A steered drive wheel hangs from a plate that turns with it under a ring gear and slewing bearing; 120 a year. Datum are the steering axis and the gear's seat. The gear's foot is 250 mm wide with a 165 mm bore, and twelve M8 screws and two 8 mm dowels on a 187 mm circle join it. Below, a tyre 200 mm in diameter and 70 mm wide, centred on the axis, reaches up to 21 mm under the seat. A cheek 20 mm thick and 160 mm wide is welded on from 42 to 62 mm off the axis and carries wheel and motor. Its top edge has a notch 36 mm wide and 25 mm deep for the leads, and two gussets 8 mm thick, with their inner faces 69 mm to either side of the axis, brace it to the plate on its outer side. The wheel brings 5 kN upwards and 3 kN sideways at the floor. Leads of 9 and 6 mm come down the axis and must reach the cheek's outer side without touching the tyre. Two fixed posts, 25 mm thick, stand 157 mm out at ±112° and must stop the steering just past ±100°, against 200 N·m.

The leads are the hard part: they arrive right above the tyre. A groove 36 mm wide is milled into the top, leaving a 3 mm floor between leads and tyre, and runs out to a window through which they drop beside the wheel. Two M4 holes take their clips.

The plate is S355, laser-cut to a 250 mm disc and welded to the cheek. Welding warps it, so the gear's seat is faced afterwards to 15 mm. The middle, 160 mm across, stays 1 mm higher inside the gear's bore: two screws 110 mm apart hold the plate down there while the rest is cut. Two of the M8 holes come out 0.1 mm from the cheek's outer face and 1.1 mm over the gussets, where the welds run and would fill holes cut before. All twelve are therefore drilled and tapped after welding, from the top and through any weld metal below; the two also nick the gussets' edges, which does no harm.

A lug 24 mm wide reaches out to 169 mm and meets the posts at 103°. The stall force of 1.3 kN bends its root with about 28 MPa. The dowel holes are blind, so the dowels can't fall through.

The model, in FreeCAD:

```python
"""Fork top. z = 0 is its underside, 15 mm below the gear's seat; the cheek lies toward +y, and the posts' angles count from +x."""

import math
import FreeCAD as App
import Part
from FreeCAD import Vector

CLEAR = {3: 3.4, 4: 4.5, 5: 5.5, 6: 6.6, 8: 9, 10: 11, 12: 13.5, 16: 17.5}  # clearance holes
PAD_T = 15
FACING = 1  # stock on a pad that is faced after welding
FORK_R = 125
CABLE_SLOT, CABLE_SLOT_R, GROOVE_FROM, WINDOW_FROM, GROOVE_TO, GROOVE_FLOOR = 36, 12, -24, 46, 84, 3  # the wheel's leads cross the tyre in a groove, and drop through beside it
MOTOR_LEAD_D, ENCODER_LEAD_D, WHEEL_LEAD_X, WHEEL_CLIP_Y = 9, 6, 8, 106
LUG_R = 169
LUG_W = 24
FORK_BOSS, FORK_HOLD = 160, 110  # the plate is faced outside this circle, while two screws so far apart hold it down
DOWEL_D = 8
DOWEL_DEEP = 11.5
SLEW_PCO = 187
SLEW_N = 12
SLEW_CLOCK = 15
CLIP_TAB = 8


def pair(pitch, x=0, y=0):
    return [(x - pitch / 2, y), (x + pitch / 2, y)]


def polar(radius, angle):
    return radius * math.cos(math.radians(angle)), radius * math.sin(math.radians(angle))


def circle_of(diameter, count, start=0):
    return [polar(diameter / 2, start + 360 * k / count) for k in range(count)]


def holes(height, *groups):
    """Round holes: a diameter and its places for each group."""
    return [Part.makeCylinder(diameter / 2, height, Vector(x, y, 0)) for diameter, places in groups for x, y in places]


def rounded_box(length, width, height, radius, corner):
    """Box with its upright edges rounded."""
    box = Part.makeBox(length, width, height, corner)
    upright = [e for e in box.Edges if abs(e.Vertexes[0].Z - e.Vertexes[1].Z) > 1e-6]
    return box.makeFillet(radius, upright)


def drill_point(diameter):
    return diameter / 2 / math.tan(math.radians(70))


def reamed_hole(diameter, depth):
    core, drilled = diameter - 0.2, depth + 0.5
    point = drill_point(core)
    reamed = Part.makeCylinder(diameter / 2, depth, Vector(0, 0, -depth))
    drill = Part.makeCylinder(core / 2, drilled, Vector(0, 0, -drilled))
    tip = Part.makeCone(0, core / 2, point, Vector(0, 0, -drilled - point))
    return reamed.multiFuse([drill, tip]).removeSplitter()


def clip_screw(lead):
    return lead / 2 + CLIP_TAB


OUTER_SCREWS = circle_of(SLEW_PCO, SLEW_N, SLEW_CLOCK)
DOWELS = pair(SLEW_PCO)
WHEEL_CLIP_SCREWS = [(-WHEEL_LEAD_X - clip_screw(MOTOR_LEAD_D), WHEEL_CLIP_Y), (WHEEL_LEAD_X + clip_screw(ENCODER_LEAD_D), WHEEL_CLIP_Y)]

top = Part.makeCylinder(FORK_R, PAD_T + FACING)
lug = rounded_box(LUG_R, LUG_W, PAD_T + FACING, 4, Vector(0, -LUG_W / 2, 0))  # meets the stop posts
top = top.fuse(lug).removeSplitter()

window = rounded_box(CABLE_SLOT, GROOVE_TO - WINDOW_FROM, PAD_T + FACING, CABLE_SLOT_R, Vector(-CABLE_SLOT / 2, WINDOW_FROM, 0))
groove = rounded_box(CABLE_SLOT, GROOVE_TO - GROOVE_FROM, PAD_T, CABLE_SLOT_R, Vector(-CABLE_SLOT / 2, GROOVE_FROM, GROOVE_FLOOR))
top = top.cut(window).cut(groove)

for hole in holes(PAD_T + FACING, (8, OUTER_SCREWS), (CLEAR[8], pair(FORK_HOLD)), (4, WHEEL_CLIP_SCREWS)):  # the twelve M8 are drilled and tapped after welding, which would fill two of them
    top = top.cut(hole)

faced = Part.makeCylinder(2 * LUG_R, FACING, Vector(0, 0, PAD_T))
faced = faced.cut(Part.makeCylinder(FORK_BOSS / 2, FACING, Vector(0, 0, PAD_T)))
top = top.cut(faced)

for x, y in DOWELS:  # blind, so that the bearing shuts the dowels in
    top = top.cut(reamed_hole(DOWEL_D, DOWEL_DEEP).translated(Vector(x, y, PAD_T)))

result = top.removeSplitter()
Part.show(result)
```
